- Pushes a robot vacuum's bumper forward again after a touch, evenly to left and right.
- Datum: floor under the robot's centre; x left, y rearward, z up, in mm.
- Chassis: two screw bosses for 2.2 mm screws, tops at z 33, at (±7, −154).
- Bumper: a smooth upright wall, inner radius about 172 round the datum when at rest. It moves 4 back and up to 2.5 aside, and weighs about 0.1 kg.
- Force on the bumper: at least 1.2 N at rest, at most 4 N at the end of travel.
- Room: below z 46, where a sensor hood begins, and ahead of y −150. Behind y −156 only below z 42, where the hood's board begins, and within 18 of the middle, between the board's two posts.
- Many thousands of touches a year, in dust and damp.
- 300,000 a year.

Two leaves on one foot give equal push on both sides from a single stamping. 301 stainless is springy as rolled and does not rust.

The foot lies on the bosses under two screws and turns up through a 2.5 mm bend. From it a leaf runs to each side, 41.6 mm long up to a turned-back tail, 6.4 mm wide and 0.4 mm thick. Its tip bears on the bumper's wall about 56 mm from the middle, so a touch off-centre is returned too. The leaves end at z 42.8, under the hood.

Each leaf is free from the foot's edge, 2.1 mm before its 41.6 mm begin, and bears 0.9 mm beyond them, on the tail's bend, so it bends over 44.6 mm. One leaf's stiffness is 3 × 193,000 × 0.0341 / 44.6³ = 0.22 N/mm. Free, each leaf stands 4° further forward, or 3 mm at the tip. The pair therefore gives 1.3 N at rest and 3.1 N after 4 mm.

At the stop the root sees 1.56 N × 44.6 mm / 0.171 mm³ = 407 MPa, well below the yield of hard-rolled 301. Each leaf points into the wall at about 22°, so a plain end, even with rounded corners, would bear on the plastic with its sheared edge and scrape it whenever the bumper moves aside. Each leaf therefore ends in a 2.5 mm tail, turned 35° rearward at a 2 mm radius. The smooth outside of that bend bears instead, and the sheared end stands 0.3 mm clear of the wall.

The tail's rear end lies at y −161.5 at rest. The bumper's 4 mm back, 0.9 mm more from the curved wall when it is also 2.5 mm aside, and 0.4 mm from the leaf's tilt bring it to −156.2, still ahead of −156. A steeper or longer tail would use up that gap.

The part in FreeCAD (millimetres):

```python
"""Bumper spring. Two leaves on one screwed foot, as the bumper holds them back."""

from math import cos, radians, sin

import FreeCAD as App
import Part
from FreeCAD import Vector

SIDES = (1, -1)  # left, right


def sides(*points):
    """Each point on the left, and its twin on the right."""
    return [(side * x, *rest) for x, *rest in points for side in SIDES]


def polar(radius, angle, centre=(0, 0)):
    return (centre[0] + radius * cos(radians(angle)), centre[1] + radius * sin(radians(angle)))


SMALL = 2.2  # thread-forming screws
CLEAR = {SMALL: 2.5}
EAR_Z = 33  # tops of the chassis bosses, on which the foot lies
LEAF_Y, LEAF_T, LEAF_Z, LEAF_SCREWS = -160.7, 0.4, (36.4, 42.8), sides((7, -154))
LEAF_ROOT_X = 13
LEAF_LENGTH = 41.6  # up to the tail, whose bend bears on the bumper 0.9 further on
LEAF_ANGLE = 3
TAIL_R, TAIL_ANGLE, TAIL_LENGTH = 2, 35, 1.2  # inside of the bend, degrees rearward, and the straight end


def outline(points, place):
    """A closed profile; an entry of three points is an arc through them."""
    edges = []
    runs = [[place(*q) for q in p] if isinstance(p, list) else [place(*p)] for p in points]
    for run, following in zip(runs, runs[1:] + runs[:1]):
        if len(run) == 3:
            edges.append(Part.Arc(*run).toShape())
        edges.append(Part.LineSegment(run[-1], following[0]).toShape())
    return Part.Face(Part.Wire(edges))


LEAF_BEND_R, LEAF_FOOT = 2.5, (11, -150.5)

t, r, (half, back) = LEAF_T, LEAF_BEND_R, LEAF_FOOT
centre = (LEAF_Y + t + r, EAR_Z + t + r)
bend = lambda radius, angles: [polar(radius, angle, centre) for angle in angles]
foot = outline(
    [(back, EAR_Z), bend(r + t, (270, 225, 180)), (LEAF_Y, LEAF_Z[1]),
     (LEAF_Y + t, LEAF_Z[1]), bend(r, (180, 225, 270)), (back, EAR_Z + t)],
    lambda y, z: Vector(-half, y, z),
).extrude(Vector(2 * half, 0, 0))

root, turn = (LEAF_ROOT_X, LEAF_Y - r), 90 - LEAF_ANGLE
knee = lambda radius: [polar(radius, angle, root) for angle in (90, 90 - LEAF_ANGLE / 2, turn)]
tip = lambda radius: polar(LEAF_LENGTH, -LEAF_ANGLE, polar(radius, turn, root))
# The tail turns the sheared end away from the bumper's wall
curl = tip(r + t + TAIL_R)
tail = lambda radius: [polar(radius, turn - 180 + TAIL_ANGLE * part, curl) for part in (0, 0.5, 1)]
end = lambda radius: polar(TAIL_LENGTH, TAIL_ANGLE - LEAF_ANGLE, tail(radius)[-1])
leaf = outline(
    [(0, LEAF_Y), knee(r), tail(TAIL_R + t), end(TAIL_R + t),
     end(TAIL_R), tail(TAIL_R)[::-1], knee(r + t)[::-1], (0, LEAF_Y + t)],
    lambda x, y: Vector(x, y, LEAF_Z[0]),
).extrude(Vector(0, 0, LEAF_Z[1] - LEAF_Z[0]))
leaf = leaf.makeFillet(1, [e for e in leaf.Edges if abs(e.Length - t) < 0.01 and e.CenterOfMass.x > LEAF_LENGTH])

part = foot.multiFuse([leaf, leaf.mirror(Vector(0, 0, 0), Vector(1, 0, 0))]).removeSplitter()
for x, y in LEAF_SCREWS:
    part = part.cut(Part.makeCylinder(CLEAR[SMALL] / 2, t, Vector(x, y, EAR_Z)))

result = part
Part.show(result)
```
